A suction pool cleaner needs a skirt that holds it to floors and curved walls, turns freely about the foot and climbs over drains. Heights are from the floor, radii from the foot's axis. The foot has a groove with its bottom at radius 47.5, its floor at 13.5 mm and its roof at about 19.4; the floor reaches out to radius 53.5. The skirt goes on by hand from below, over a rim of radius 57. A pad below it reaches 12.4 mm high, out to radius 60. A cover hangs 23 mm up, out to 95 mm, and a bumper passes at radius 208, 14 mm up. With suction pressing it down, it must still let in 7.5 m³/h for a 27 mm tube. It lives in sun, chlorine and sand, weighs half a kilo at most, and 30,000 are made a year.

Going over a 57 mm rim with a bore of radius 47.8 means up to 19 % stretch, and the skirt must also follow curved walls. That calls for TPU, injection moulded in a plain two-plate mould.

The bore has 0.3 mm round the neck. A thicker bead, 5.3 mm high, fills the groove with about half a millimetre of play. From there a 2.9 mm skin falls to 3 mm above the floor at the rim; its area of 0.108 m² makes 0.38 kg, which leaves room for fins.

Pressed flat, the skin would choke the inlet. Eighteen runners, 3 mm high, keep about 3,500 mm² open at the rim, six times the tube's bore. Nine groups of seven fins reach 9.5 mm past the edge, so that they meet a drain first and lift the skin over it. Their tips end at radius 203.7, inside the bumper. The edge has nine lobes, and there are nine rows of five 3 mm holes.

The model, in FreeCAD:

```python
"""Disc."""

import FreeCAD as App
import Part
from FreeCAD import Vector
from math import cos, radians, sin, tan

PLAY = 0.3  # a side, in the moulded bearings
DISC_Z = 13.5
DECK_Z = 23
FOOT_NECK_R = 47.5
LOBES = 9
LOBE_R = 199
VALLEY_R = 184
DISC_T, HUB_R, HUB_STEP = 2.9, 68.5, 0.8
DISC_BEAD_R, DISC_BEAD_Z = 53.5, 18.8
FINS, FIN_STEP, FIN_ROOT, FIN_CREST = 7, 4.1, 3.6, 2.2
FIN_START_R, FIN_KNEE_R, FIN_KNEE_Z, FIN_TIP_Z, FIN_OVERHANG = 133, 155, 16.5, 14.3, 9.5
HOLES, HOLE_D, HOLE_R, HOLE_STEP = 5, 3, 185, 17.2
RUNNER_H, RUNNER_W, RUNNER_START_R, RUNNER_RAMP = 3, 2.4, 80, 8  # ribs on which the sucked-down disc lies, so that water still gets under it
AXIS = Vector(0, 0, 1)


def polar(r, angle, z):
    return Vector(r * cos(radians(angle)), r * sin(radians(angle)), z)


def polygon_face(points):
    return Part.Face(Part.makePolygon(points + points[:1]))


def turned(points):
    """An outline of (radius, z) revolved about z."""
    return polygon_face([Vector(r, 0, z) for r, z in points]).revolve(Vector(0, 0, 0), AXIS, 360)


def disc_under(r):
    return RUNNER_H + (DISC_Z - RUNNER_H) * (LOBE_R - r) / (LOBE_R - HUB_R)


def rim_radius(angle):
    return (LOBE_R + VALLEY_R) / 2 + (LOBE_R - VALLEY_R) / 2 * cos(radians(LOBES * angle))


def fin_angles():
    return [180 / LOBES + FIN_STEP * (k - (FINS - 1) / 2) for k in range(FINS)]


def fin_taper():
    """A fin's section, drawn along x."""
    top = FIN_KNEE_Z + 1
    section = polygon_face([Vector(0, -FIN_ROOT / 2, RUNNER_H), Vector(0, FIN_ROOT / 2, RUNNER_H),
                            Vector(0, FIN_CREST / 2, top), Vector(0, -FIN_CREST / 2, top)])
    return section.extrude(Vector(2 * LOBE_R, 0, 0))


def fin(angle):
    """One fin along x; its leading edge leans out over the rim, to ride up on drains and fittings."""
    rim = rim_radius(angle)
    y = -FIN_ROOT
    start = Vector(FIN_START_R - 3, y, disc_under(FIN_START_R) + DISC_T - 0.6)
    knee = Vector(FIN_KNEE_R, y, FIN_KNEE_Z + 0.4)
    tip = Vector(rim + FIN_OVERHANG, y, FIN_TIP_Z)

    # the crest is rounded at the knee
    radius = 40
    back = (start - knee).normalize()
    ahead = (tip - knee).normalize()
    half = back.getAngle(ahead) / 2
    arc_start = knee + back * (radius / tan(half))
    arc_end = knee + ahead * (radius / tan(half))
    arc_middle = knee + (back + ahead).normalize() * (radius / sin(half) - radius)

    edges = [Part.LineSegment(start, arc_start).toShape(),
             Part.Arc(arc_start, arc_middle, arc_end).toShape(),
             Part.LineSegment(arc_end, tip).toShape()]
    edges += Part.makePolygon([tip, Vector(rim + FIN_OVERHANG, y, FIN_TIP_Z - 1), Vector(rim - 1.5, y, disc_under(rim) + 1), start]).Edges
    return Part.Face(Part.Wire(edges)).extrude(Vector(0, 2 * FIN_ROOT, 0)).common(fin_taper())


def runner(angle):
    """One rib under the disc, along x, with a ramp at each end."""
    ends = (RUNNER_START_R, rim_radius(angle) - 3)
    inner, outer = ends[0] + RUNNER_RAMP, ends[1] - RUNNER_RAMP
    points = [(inner, disc_under(inner) - RUNNER_H), (outer, 0)] + [(r, disc_under(r) + 0.5) for r in ends[::-1]]
    return polygon_face([Vector(r, -RUNNER_W / 2, z) for r, z in points]).extrude(Vector(0, RUNNER_W, 0))


pitch, edge, bore = 360 / LOBES, LOBE_R + 1, FOOT_NECK_R + PLAY
hub_top = DISC_Z + DISC_T + HUB_STEP
disc = turned([(bore, DISC_Z), (HUB_R, DISC_Z), (edge, disc_under(edge)), (edge, disc_under(edge) + DISC_T), (HUB_R, DISC_Z + DISC_T), (HUB_R - HUB_STEP, hub_top),
               (DISC_BEAD_R + 1, hub_top), (DISC_BEAD_R, DISC_BEAD_Z), (bore + 0.1, DISC_BEAD_Z)])

rim_arcs = []
for middle in (k * pitch / 2 for k in range(2 * LOBES)):
    rim_arcs.append(Part.Arc(*(polar(rim_radius(a), a, -1) for a in (middle - pitch / 4, middle, middle + pitch / 4))).toShape())
disc = disc.common(Part.Face(Part.Wire(rim_arcs)).extrude(Vector(0, 0, DECK_Z)))

group = [fin(a).rotated(Vector(0, 0, 0), AXIS, a) for a in fin_angles()]
group += [runner(a).rotated(Vector(0, 0, 0), AXIS, a) for a in fin_angles()[::FINS - 1]]
disc = disc.multiFuse([piece.rotated(Vector(0, 0, 0), AXIS, k * pitch) for k in range(LOBES) for piece in group]).removeSplitter()

holes = [Part.makeCylinder(HOLE_D / 2, DECK_Z, polar(HOLE_R - k * HOLE_STEP, lobe * pitch, -1))
         for lobe in range(LOBES) for k in range(HOLES)]
disc = disc.cut(holes)

result = disc
Part.show(result)
```
